- One of two parallel plates that form the forearm of a toy arm worked by syringes.
- Datum: the elbow shaft, with x forwards along the centreline.
- Shafts: 2 mm steel, at x = 0 and x = -32. A plunger acts on the rear one with up to 20 N, shared by both plates.
- The upper arm's plates swing past the outer face, 0.3 mm away.
- A 3 mm cross web stands upright at x = -14 between the plates.
- A 3 mm deck lies on the centreline between the plates. Its 10 mm tabs are at x = 26 and 51.
- A 3 mm palm plate, also on the centreline, crosses this plate and is slid in from the front. It carries the fingers, with pivots at x = 120.5, and a 20 g load.
- Indoors, some splashes. 40,000 a year, two in each arm, no glue.

Both plates carry the same loads and joints, so one pattern of holes and slots in laser-cut 3 mm plywood serves left and right. The strip is 16 mm deep and runs to x = 99. Round eyes of 20.5 mm surround the two shaft holes, which are 2.2 mm for free turning.

The highest bending with a cut across it is at the web slot. Each plate takes 10 N there at 18 mm, or 180 N mm. With the 10 mm slot taken out, the section still gives less than 2 MPa.

The deck's slots lie along the centreline, where bending stress is lowest. At the front an open slot, 14 mm long, takes the palm from the end, with a lead-in at its mouth and a recess 6 mm long on the upper side of its root. It holds the palm in height and twist but not against sliding out, so the palm needs a tie to the deck.

The part in OpenSCAD (millimetres):

```openscad
// Forearm side.

$fn = 96;

T = 3;
PRESS = 0.08;  // every fixed slot is this much shorter and narrower than its tab; the length grips in any sheet, and T is set to each batch by a test comb
SLOT = T - PRESS;
TAB = 10;
TAB_LEAD_IN = 0.5;  // at the corners of each tab and the mouth of each halving
PIVOT_D = 2.2;
LINK_W = 16;
EYE_D = 20.5;
LEVER = 32;
FOREARM_L = 99;
FOREARM_WEB_AT = -14;
DECK_TABS = [26, 51];
HALVING_AT = 85;
RELIEF_L = 6;
RELIEF_H = 2.2;

// Slots that take tabs by a light press.
module slots(places, length = TAB, turn = 0) {
    for (p = places)
        translate(p) rotate(turn) square([length - PRESS, SLOT], center = true);
}

// Open slots with a lead-in, given by the point where they open in the edge.
module halvings(mouths, depth, turn = 0) {
    for (p = mouths)
        translate(p) {
            rotate(turn) square([SLOT, 2 * depth], center = true);
            circle(r = SLOT / 2 + TAB_LEAD_IN, $fn = 4);
        }
}

module holes(places, d = PIVOT_D) {
    for (p = places)
        translate(p) circle(d = d);
}

module outline() {
    hull()
        for (x = [-LEVER + LINK_W / 2, FOREARM_L - LINK_W / 2])
            translate([x, 0]) circle(d = LINK_W);
    for (x = [-LEVER, 0])
        translate([x, 0]) circle(d = EYE_D);
}

module side() {
    linear_extrude(height = T)
        difference() {
            outline();
            holes([[-LEVER, 0], [0, 0]]);
            slots([[FOREARM_WEB_AT, 0]], turn = 90);
            slots([for (u = DECK_TABS) [u, 0]]);
            halvings([[FOREARM_L, 0]], FOREARM_L - HALVING_AT, 90);  // into the palm
            translate([HALVING_AT, 0]) square([RELIEF_L, T / 2 + RELIEF_H]);
        }
}

side();
```
